The front cover of a driverless vehicle has an opening for its laser scanner. A dark inner face must close this opening round the scanner. Heights are from the floor, y from the vehicle's centre, negative forwards.

- Cover, inner skin: end radius 517.5 at height 55, 511.5 at 190; sides 365.5 and 359.5 out.
- Opening: edges slant from x = ±123 at 55 to ±190 at 182. Above, a slot from 182 to 259 runs round both corners to y = -308; between x = ±133 it ends at 249.
- Below 168 and ahead of y = -345, only a 10 mm lap may lie behind the cover beside the slanted edges.
- Scanner: 70 wide, centred at y = -452, fixed to the chassis with its bracket behind. It needs 200 degrees of view, and the cover draws off forwards past it.
- An M12 sensor sits at height 160 in the middle, square to the face.
- Roof underside: 268.5. Above 190, electronics begin at y = -390.
- 300 a year.

At 300 a year a large, thin, doubly curved face suits vacuum forming: one mould, black ABS from a thicker sheet that leaves walls of 3 mm, then routing. All walls must release one way. The chin leans by 2.5 degrees with the cover, and the wall behind the slot tapers by 3.

The chin follows the cover's inner skin and is bonded to it, with a 9 mm lap along the slanted edges. Beside them it is routed away up to 170, as far back as y = -345. At 190 a shelf runs inwards to a back wall that rises to 263.5, just under the roof. In plan this wall is flat behind the scanner and falls back by 18 degrees on each side, which leaves about 220 degrees of view.

The scanner stays on the chassis, so its 76 mm notch runs through shelf and back wall and is open to the rear. The cover then draws off forwards. A 12.5 mm hole, square to the leaning chin, takes the sensor.

The opening must be closed at its two ends too. A back wall that simply ran on rearwards at x = ±340 would leave a gap of 19.5 mm to the cover on each side, open to the rear. So from y = -305, 3 mm behind the slot's ends, the wall is widened to the cover's sides. These end walls are formed with the rest and have the same taper of 3 degrees. They rise to 262.5, above the slot's top edge at 259, and stand 0.5 to 0.8 mm off the cover's inner skin, which the adhesive fills.

CAD program (FreeCAD, mm):

```python
"""Fascia."""

import math
import FreeCAD as App
import Part
from FreeCAD import Vector

SHELL_BOTTOM, SHELL_KNEE, SHELL_TOP = 55, 190, 272
SHELL_ROWS = [(SHELL_BOTTOM, 521, 369), (SHELL_KNEE, 515, 363), (SHELL_TOP, 491, 359)]  # height, end radius, half width
SHELL_CORNER = 80
SHELL_WALL = 3.5
ROOF_Z = SHELL_TOP - SHELL_WALL  # the underside of the cover's roof; where the roof stays thicker than the walls, it grows upwards
LEAN = math.degrees(math.atan2(SHELL_ROWS[0][1] - SHELL_ROWS[1][1], SHELL_KNEE - SHELL_BOTTOM))
SLOT_BOTTOM = 182
CHEEK_FOOT_X = 123
CHEEK_TOP_X = 190
GLUE = 0.1
FASCIA_WALL, FASCIA_END, FASCIA_WING, FASCIA_LAP, SHELF_Z = 3, 285, 345, 9, SHELL_KNEE
FASCIA_TOP = ROOF_Z - 5  # room for its thicker top
SLOT_BACK = [(-340, -200), (-340, -312), (-45, -407), (45, -407), (340, -312), (340, -200)]
SLOT_ENDS_Y, SLOT_ENDS_R = (-305, -240), 14  # here the back wall is as wide as the cover inside; what lies behind FASCIA_END is cut off
EYE_Z, EYE_HOLE = 160, 12.5
SCANNER_Y = -452
SCANNER_SIDE = 70
FLOOR_Z = 30
SIDES = (-1, 1)


def block(x0, x1, y0, y1, z0, z1):
    return Part.makeBox(x1 - x0, y1 - y0, z1 - z0, Vector(x0, y0, z0))


def plan(radius, half, corner, z=0):
    """A circle with two flat sides and round corners."""
    x = half - corner
    y = math.sqrt((radius - corner) ** 2 - x ** 2)
    a = math.degrees(math.atan2(y, x))

    def arc(r, cx, cy, start, end):
        return Part.makeCircle(r, Vector(cx, cy, z), Vector(0, 0, 1), start, end)

    return Part.Wire([
        arc(corner, x, y, 0, a),
        arc(radius, 0, 0, a, 180 - a),
        arc(corner, -x, y, 180 - a, 180),
        Part.makeLine(Vector(-half, y, z), Vector(-half, -y, z)),
        arc(corner, -x, -y, 180, 180 + a),
        arc(radius, 0, 0, 180 + a, 360 - a),
        arc(corner, x, -y, 360 - a, 360),
        Part.makeLine(Vector(half, -y, z), Vector(half, y, z)),
    ])


def rounded(points, radius, z=0, inset=0.0):
    """A convex, anticlockwise polygon with round corners, drawn in by the inset."""
    points = [Vector(x, y, z) for x, y in points]
    normals = []  # of the side that ends at each point
    for k, point in enumerate(points):
        along = (point - points[k - 1]).normalize()
        normals.append(Vector(along.y, -along.x, 0))
    arcs = []
    for k, point in enumerate(points):
        n0, n1 = normals[k], normals[(k + 1) % len(points)]
        centre = point - (n0 + n1) * (radius / (1 + n0.dot(n1)))
        start, end = (math.degrees(math.atan2(n.y, n.x)) for n in (n0, n1))
        if end < start:
            end += 360
        arcs.append(Part.makeCircle(radius - inset, centre, Vector(0, 0, 1), start, end))
    edges = []
    for k, arc in enumerate(arcs):
        edges += [Part.makeLine(arcs[k - 1].Vertexes[-1].Point, arc.Vertexes[0].Point), arc]
    return Part.Wire(edges)


def tapered(points, radius, z, height, inset=0.0, taper=3):
    top_inset = inset + height * math.tan(math.radians(taper))
    return Part.makeLoft([rounded(points, radius, z, inset), rounded(points, radius, z + height, top_inset)], True, True)


def corners(x0, x1, y0, y1):
    return [(x0, y0), (x1, y0), (x1, y1), (x0, y1)]


def handed(points, side):
    return [(side * x, *rest) for x, *rest in points][::side]


def flat_face(shape, z):
    """The level face at that height."""
    return next(f for f in shape.Faces if f.BoundBox.ZLength < 0.01 and abs(f.CenterOfMass.z - z) < 0.01)


def skirt(z):
    """End radius and half width of the skin below the knee."""
    return [size - (z - SHELL_BOTTOM) * math.tan(math.radians(LEAN)) for size in SHELL_ROWS[0][1:]]


def skirt_plan(z, inset):
    return plan(*(size - inset for size in skirt(z)), SHELL_CORNER - inset, z)


BELOW_RIM = 28


def cheek_x(z):
    """Where the slanted edge of the cover's opening stands at that height."""
    return CHEEK_FOOT_X + (z - SHELL_BOTTOM) * (CHEEK_TOP_X - CHEEK_FOOT_X) / (SLOT_BOTTOM - SHELL_BOTTOM)


def slot_ends(inset):
    """A block across the back wall, which closes the slot's two ends against the cover's sides."""
    half, (front, rear) = skirt(SHELF_Z)[1] - SHELL_WALL - GLUE - inset, SLOT_ENDS_Y
    foot, top = SHELF_Z - 8 - inset, FASCIA_TOP - 1 - inset  # it starts below the shelf's round edge
    p = tapered(corners(-half, half, front + inset, rear - inset), SLOT_ENDS_R - inset, foot, top - foot)
    return p.makeFillet(7 - inset, flat_face(p, top).Edges)


def fascia_body(inset=0.0):
    """The chin and shelf, with the back wall of the scanner slot standing on them."""
    gap = SHELL_WALL + GLUE + inset
    shelf_z, top_z = SHELF_Z - inset, FASCIA_TOP - inset
    p = Part.makeLoft([skirt_plan(FLOOR_Z, gap), skirt_plan(shelf_z, gap)], True, True)
    p = p.fuse(tapered(SLOT_BACK, 25, shelf_z, top_z - shelf_z, inset)).removeSplitter()
    shelf, top = flat_face(p, shelf_z), flat_face(p, top_z)
    p = p.makeFillet(7 - inset, shelf.OuterWire.Edges + top.Edges)
    shelf = flat_face(p, shelf_z)
    inner = next(w for w in shelf.Wires if not w.isSame(shelf.OuterWire))
    p = p.makeFillet(3 + inset, inner.Edges)
    return p.fuse(slot_ends(inset)).removeSplitter()


FASCIA_BAND = SLOT_BOTTOM - 12
FASCIA_CUT, FASCIA_CUT_R = [(cheek_x(BELOW_RIM) + FASCIA_LAP, BELOW_RIM), (385, BELOW_RIM), (385, FASCIA_BAND), (cheek_x(FASCIA_BAND) + FASCIA_LAP, FASCIA_BAND)], 12
SCANNER_NOTCH, SCANNER_NOTCH_R = (-SCANNER_SIDE / 2 - 3, SCANNER_SIDE / 2 + 3, SCANNER_Y - SCANNER_SIDE / 2 - 5, -380), 11
AT_EYE = Vector(0, SHELL_WALL + GLUE - skirt(EYE_Z)[0], EYE_Z)
EYE_AXIS = Vector(0, -math.cos(math.radians(LEAN)), math.sin(math.radians(LEAN)))

p = fascia_body().cut(fascia_body(FASCIA_WALL))
p = p.common(block(-400, 400, -600, -FASCIA_END, SHELL_BOTTOM, 300))
for side in SIDES:  # room for the corner panels and lights
    face = Part.Face(rounded(handed(FASCIA_CUT, side), FASCIA_CUT_R))
    face = face.rotated(Vector(0, 0, 0), Vector(1, 0, 0), 90).translated(Vector(0, -FASCIA_WING, 0))
    p = p.cut(face.extrude(Vector(0, -200, 0)))
notch = Part.Face(rounded(corners(*SCANNER_NOTCH), SCANNER_NOTCH_R, SHELF_Z - 10))
p = p.cut(notch.extrude(Vector(0, 0, 100)))
p = p.cut(Part.makeCylinder(EYE_HOLE / 2, 20, AT_EYE - EYE_AXIS * 10, EYE_AXIS))

result = p.removeSplitter()
Part.show(result)
```
